- Closes the top of a toy robot's torso and carries its head.
- Datum: centre of the torso's side walls in plan, rear positive; z = 0 on the walls' top.
- The torso is 46 wide and 37.5 deep, with a front ridge 6.3 further forward. Its walls end in ledges, 0.25 thick, bent inward to 2.2 from the outer face; the bend takes the outermost 0.5.
- Openings in the ledges, 3.25 wide: (±17, −19.7), (±22.3, ±11.3) and, in the rear wall, (±17, 18.1).
- The rear wall slides in from behind once the lid is fixed, and tabs on the side walls hold it. The torso stays open below until it is set on its floor.
- The head's neck, 26 × 25, stands at z = 4.25. Its two tabs, 3.8 × 0.25, come down at (0, ±12.4).
- Load: the whole toy, 1 N, lifted by the head.
- Coloured and visible, indoors. 2,000 a year.

The neck needs a flat seat 4.25 mm above the walls, and the torso's outline is wider all round. So the lid is a shallow pressing in 0.25 mm DC01: a flat of 27 × 25.5 mm, sloping faces, and a short upright rim. The slopes stiffen the thin sheet, and 0.75 mm edge radii suit the press.

The rim stands 0.55 mm inside the walls' outer faces, which puts it on the flat of the ledges, just past their bend. At the front ridge it runs straight across for 8 mm, up to 1.6 mm inside, and still rests on the ledges.

Eight tabs, 3 mm wide, are left when the rim is trimmed. Six go through the chest's ledges and are folded under them from the open rear. The other two stay straight: the rear wall comes after the lid and is held by the side walls' tabs, so they only locate it. This saves two folds deep inside, through the open underside. Two slots of 4.05 × 0.5 mm take the neck's tabs, which are folded beneath.

The model, in CadQuery:

```python
"""Lid."""

from math import atan2, cos, degrees, pi, radians, sin, tan
import cadquery as cq

TIN = 0.25
FOLD = 0.125  # inside radius of tabs that are folded after fitting
PLAY = 0.125  # between a tab and each side of its slot
TAB_W, TAB_CORNER = 3, 0.6
SHORT_REACH = 1.5
RUN_OUT = 4  # drawn forms run on past the trimmed rim
WALL_TOP = 107
LID_TOP = 111.25
TORSO_W, TORSO_D, RIDGE = 46, 37.5, 6.3
CHEST_ANGLE = degrees(atan2(RIDGE, TORSO_W / 2))
LID_H = LID_TOP - WALL_TOP
LID_R, LID_RIM, LID_INSET, LID_NOSE_W = 0.75, 0.5, 0.55, 8
LID_TAB_X, LID_TAB_Y = 17, 11.3  # six are folded under the chest's ledges while the back is open; the rear two only locate the back
LID_FLAT_W, LID_FLAT_D = 27, 25.5
NECK_D = 25
NECK_TAB_W = 3.8
X, Y, Z = cq.Vector(1, 0, 0), cq.Vector(0, 1, 0), cq.Vector(0, 0, 1)
SIDES = (1, -1)


def radial(radius, angle):
    return cq.Vector(radius * cos(radians(angle)), radius * sin(radians(angle)), 0)


def tab_length(through=TIN, reach=SHORT_REACH, t=TIN, r=FOLD):
    """A tab's length while it is still straight."""
    return through + t / 2 + reach - (r + t / 2) * (2 - pi / 2)


def tab(at, out, over, folded, width=TAB_W, through=TIN, reach=SHORT_REACH, t=TIN, r=FOLD, corner=TAB_CORNER):
    """A tab that leaves a sheet's edge along out, passes through another piece and is folded toward over."""
    if folded:
        strip = (
            cq.Workplane("XY")
            .moveTo(-t, -t / 2)
            .lineTo(through - r, -t / 2)
            .tangentArcPoint((r + t, r + t))
            .lineTo(through + t, reach)
            .lineTo(through, reach)
            .lineTo(through, t / 2 + r)
            .tangentArcPoint((-r, -r))
            .lineTo(-t, t / 2)
            .close()
            .extrude(width / 2, both=True)
            .faces(">Y").edges("|X").fillet(corner)
        )
    else:
        length = tab_length(through, reach, t, r)
        strip = (
            cq.Workplane("XY")
            .box(length + t, t, width)
            .translate(((length - t) / 2, 0, 0))
            .faces(">X").edges("|Y").fillet(corner)
        )
    place = cq.Location(cq.Plane(origin=at, xDir=out, normal=out.cross(over)))
    return cq.Workplane(obj=strip.val().moved(place))


SLOT_W = TIN + 2 * PLAY


def pentagon(width, depth, inset=0):
    """The plan of a box with a ridged front: rear corner, front corner, ridge, and back up the other side."""
    slope = tan(radians(CHEST_ANGLE))
    half, ridge = width / 2 - inset, -depth / 2 - width / 2 * slope + inset / cos(radians(CHEST_ANGLE))
    return [(-half, depth / 2 - inset), (-half, ridge + half * slope), (0, ridge), (half, ridge + half * slope), (half, depth / 2 - inset)]


def on_chest(x, inset=TIN / 2):
    """The place in the chest's wall at x, and the way into the torso."""
    ridge = pentagon(TORSO_W, TORSO_D, inset)[2][1]
    return cq.Vector(x, ridge + abs(x) * tan(radians(CHEST_ANGLE)), 0), radial(1, 90 + CHEST_ANGLE * x / abs(x))


LID_LINE = LID_INSET + TIN / 2  # middle of the lid's rim, from the walls' outer faces
CHEST_LID_TABS = [on_chest(side * LID_TAB_X, LID_LINE) for side in SIDES] + [
    (cq.Vector(side * (TORSO_W / 2 - LID_LINE), end * LID_TAB_Y, 0), X * -side) for side in SIDES for end in SIDES]
BACK_LID_TABS = [(cq.Vector(side * LID_TAB_X, TORSO_D / 2 - LID_LINE, 0), Y * -1) for side in SIDES]
NECK_TABS = [(0, end * (NECK_D - TIN) / 2) for end in SIDES]


def polyhedron(polygons):
    """A solid bounded by flat faces, each given by its corners."""
    faces = [cq.Face.makeFromWires(cq.Wire.makePolygon(corners, close=True)) for corners in polygons]
    return cq.Solid.makeSolid(cq.Shell.makeShell(faces))


def grown(core, radius):
    """The core grown by radius, with rounded edges."""
    shells = core.shell([], radius).Shells()
    outer = max(shells, key=lambda shell: shell.BoundingBox().DiagonalLength)
    return cq.Workplane(obj=cq.Solid.makeSolid(outer))


def lid_forms():
    """Outer and inner form: a faceted core, grown by the radius of the lid's edges."""
    inset = LID_INSET + LID_R
    rear_left, front_left, _, front_right, rear_right = [cq.Vector(x, y, 0) for x, y in pentagon(TORSO_W, TORSO_D, inset)]
    nose_left, nose_right = [on_chest(side * LID_NOSE_W / 2, inset)[0] for side in (-1, 1)]
    eave = [rear_left, front_left, nose_left, nose_right, front_right, rear_right]
    low = [point + Z * -RUN_OUT for point in eave]
    a, b, c, d, e, f = high = [point + Z * LID_RIM for point in eave]
    p, q, r, s = flat = [
        cq.Vector(across * LID_FLAT_W / 2, end * LID_FLAT_D / 2, LID_H - LID_R)
        for across, end in ((-1, 1), (-1, -1), (1, -1), (1, 1))]
    walls = [[low[k - 1], low[k], high[k], high[k - 1]] for k in range(len(eave))]
    slopes = [[a, b, q, p], [b, c, q], [c, d, r, q], [d, e, r], [e, f, s, r], [f, a, p, s]]
    core = polyhedron([low, flat] + walls + slopes)
    return [grown(core, radius) for radius in (LID_R, LID_R - TIN)]


def pan(outer, inner):
    """A drawn shell: the metal between two forms, trimmed on the rim plane."""
    above = cq.Workplane("XY").box(2 * TORSO_W, 2 * TORSO_W, LID_H + 1, centered=(True, True, False))
    return outer.cut(inner).intersect(above)


lid = pan(*lid_forms())
for at, inward in CHEST_LID_TABS:
    lid = lid.union(tab(at, Z * -1, inward, True))
for at, inward in BACK_LID_TABS:
    lid = lid.union(tab(at, Z * -1, inward, False))

neck_slots = (
    cq.Workplane("XY")
    .pushPoints(NECK_TABS)
    .rect(NECK_TAB_W + 2 * PLAY, SLOT_W)
    .extrude(LID_H + 1)
)

result = lid.cut(neck_slots)
```
